The pipe joins the valve chamber of a pool cleaner to its hose swivel. Take z = 0 at the chamber's end face; sizes are diameters in mm.

Below z 0, the chamber offers a bore of 50.6, to be sealed by an O-ring 46 x 2.5 at z -8.5, and two opposite notches 8.4 wide and 3.2 deep that must stop the pipe turning. A union nut presses down at z 3, between 49 and 54.8. Its top hole, 42.9, passes over the pipe. Its seat rises inward at 8° from z 3 at 54.8, and the chamber's end face falls inward at 8° from z 0 at 54.8.

Above, a hand nut screws on: pitch diameter 39.9, pitch 3, right hand, z 113.5 to 124. Its mouth, 42.1, seals on an O-ring 38 x 2.5 at z 110.3. It clamps a loose ring, 34 to 37.8, on the pipe's end at z 128.

An inner pipe of 29 runs through, with at least 2 mm of water all round its shank. Loads are a 100 N pull and 1.6 N m of bending at the upper thread. Chlorinated water, sun.

The upper thread decides the wall. Inside, the bore must stay wide for the water round the inner pipe; outside, the thread's core is 37.9 mm. With the bore tapering from 37 to 34 mm, about 1.8 mm is left there. That section has a modulus of some 1,730 mm³, so 1.6 N m gives 0.9 MPa, and the pull adds 0.5. Moulded ABS carries that easily.

Split halves form the thread and both O-ring grooves, whose faces slope 8° to release. One long core draws out at the spigot, which is why the bore narrows upward. It leaves 2.5 mm round the inner pipe at the top.

The spigot is 14 mm long and 50 mm across. A 3 mm flange above it takes the union nut, and two 8 mm keys under the flange drop into the notches. Each groove squeezes its O-ring by 20%.

CAD program (build123d, mm):

```python
"""Outer pipe. Names in _S, and the thread's last two numbers, are stations along the cleaner's tube; z 0 is station 215."""

import math
from build123d import *

DRAFT = 1
RUN = 0.3  # play a side of the spigot in the chamber's bore
PIPE_S = 215
PIPE_TOP_S = 343
PIPE_THREAD = (19.95, 328.5, 339)
PITCH, ENGAGE, FLANK_ANGLE, BACKLASH, TIP_PLAY = 3, 1.5, 30, 0.3, 0.25
FACE_DRAFT = 8  # of ring faces that split halves form
TOP_BORE_R = 25.3
PIPE_R = 21
PIPE_BORE_R, PIPE_TOP_BORE_R = 18.5, 17
PIPE_FLANGE_R, PIPE_FLANGE_T, SPIGOT_L, KEY_W, KEY_H = 27.4, 3, 14, 8, 3
CHAMBER_SEAL, CHAMBER_SEAL_S, GROOVE_W = (46, 2.5), 206.5, 3.3  # O-ring, bore x cord
NUT_SEAL, NUT_SEAL_S, NUT_MOUTH_R = (38, 2.5), 325.3, 21.05  # O-ring in the hand nut's mouth; its drag also keeps the nut from working loose
SQUEEZE = 0.2


def lean(length, angle=DRAFT):
    """What a drafted wall gives way over that length."""
    return length * math.tan(math.radians(angle))


def outline(corners, plane=Plane.XZ):
    """A polygon on a plane; a corner with a third number is rounded by it."""
    points = [c[:2] for c in corners]
    if sum(a[0] * b[1] - a[1] * b[0] for a, b in zip(points, points[1:] + points[:1])) < 0:
        points.reverse()
    with BuildSketch(plane, mode=Mode.PRIVATE) as sketch:
        Polygon(*points, align=None)
        for radius in sorted({c[2] for c in corners if len(c) == 3}):
            spots = [c[:2] for c in corners if c[2:] == (radius,)]
            fillet([v for v in sketch.vertices() if any(math.dist((v.X, v.Y), p) < 1e-4 for p in spots)], radius)
    return sketch.sketch


def root_r(thread):
    """The core of a male thread."""
    return thread[0] - ENGAGE / 2 - TIP_PLAY


def make_turns(thread, station, width, tip, shift=0):
    """Turns of a thread's section, of that width on the pitch radius, for a piece whose origin is at that station."""
    r, first, last = thread
    half = [(x, width / 2 - lean(x - r, FLANK_ANGLE)) for x in (root_r(thread) - 0.1, tip)]
    with BuildPart() as turn:
        with BuildLine():
            Helix(PITCH, PITCH, r)
        sweep(outline(half + [(x, -h) for x, h in reversed(half)]), is_frenet=True)
    return [Location((0, 0, first - station + shift + k * PITCH), 90) * turn.part for k in range(-1, round((last - first) / PITCH + 0.1) + 1)]


def make_male_thread(thread, station):
    """Its lower flank bears on the tightened nut's thread; it runs out at both ends."""
    r, first, last = thread
    core, crest, low, high = root_r(thread) - 0.2, r + ENGAGE / 2, first - station, last - station
    with BuildPart() as ridges:
        add(make_turns(thread, station, (PITCH - BACKLASH) / 2, crest, -BACKLASH / 2))
        revolve(outline(to_axis([(core, low), (crest + 0.3, low + 1.8), (crest + 0.3, high - 0.8), (core, high + 1.2)])), Axis.Z, mode=Mode.INTERSECT)
    return ridges.part


def to_axis(points):
    """Closes a half section along the axis."""
    return [(0, points[0][1]), *points, (0, points[-1][1])]


PIPE_L = PIPE_TOP_S - PIPE_S
PIPE_BORE = [(21.2, -SPIGOT_L), (21, 1.5), (PIPE_BORE_R, 8, 2), (PIPE_TOP_BORE_R, PIPE_L)]


def seal_groove(seal, station, land, bore):
    """Corners of an O-ring's groove in the outer pipe, between lands of that radius, for that bore."""
    root, z = bore - (1 - SQUEEZE) * seal[1], station - PIPE_S
    low, high, flank = z - GROOVE_W / 2, z + GROOVE_W / 2, lean(land - root, FACE_DRAFT)
    return [(land, low - flank), (root, low, 0.6), (root, high, 0.6), (land, high + flank)]


spigot, neck, land, core = TOP_BORE_R - RUN, PIPE_R + 2.5, NUT_MOUTH_R - 0.25, root_r(PIPE_THREAD)
collar = PIPE_THREAD[1] - 0.4 - PIPE_S
with BuildPart() as pipe:
    revolve(outline(to_axis([
        # spigot with its O-ring groove
        (spigot - 0.8, -SPIGOT_L), (spigot, 1.5 - SPIGOT_L), *seal_groove(CHAMBER_SEAL, CHAMBER_SEAL_S, spigot, TOP_BORE_R - 0.05),
        # flange, clamped between chamber and union nut
        (spigot, -lean(PIPE_FLANGE_R - spigot, FACE_DRAFT), 0.6), (PIPE_FLANGE_R, 0), (PIPE_FLANGE_R, PIPE_FLANGE_T),
        (neck, PIPE_FLANGE_T + lean(PIPE_FLANGE_R - neck, FACE_DRAFT), 2), (PIPE_R + 0.2, 8.5, 2),
        # O-ring groove and thread for the hand nut
        *seal_groove(NUT_SEAL, NUT_SEAL_S, land, NUT_MOUTH_R), (land, collar - lean(land - core, FACE_DRAFT)), (core, collar),
        (core, PIPE_L - 0.3), (core - 0.3, PIPE_L)])), Axis.Z)
    # a key under each side of the flange
    with Locations((0, 0, -KEY_H)):
        Box(2 * PIPE_FLANGE_R - 0.8, KEY_W, KEY_H + 1, align=(Align.CENTER, Align.CENTER, Align.MIN))
    add(make_male_thread(PIPE_THREAD, PIPE_S))
    revolve(outline(to_axis(PIPE_BORE)), Axis.Z, mode=Mode.SUBTRACT)

result = pipe.part
```
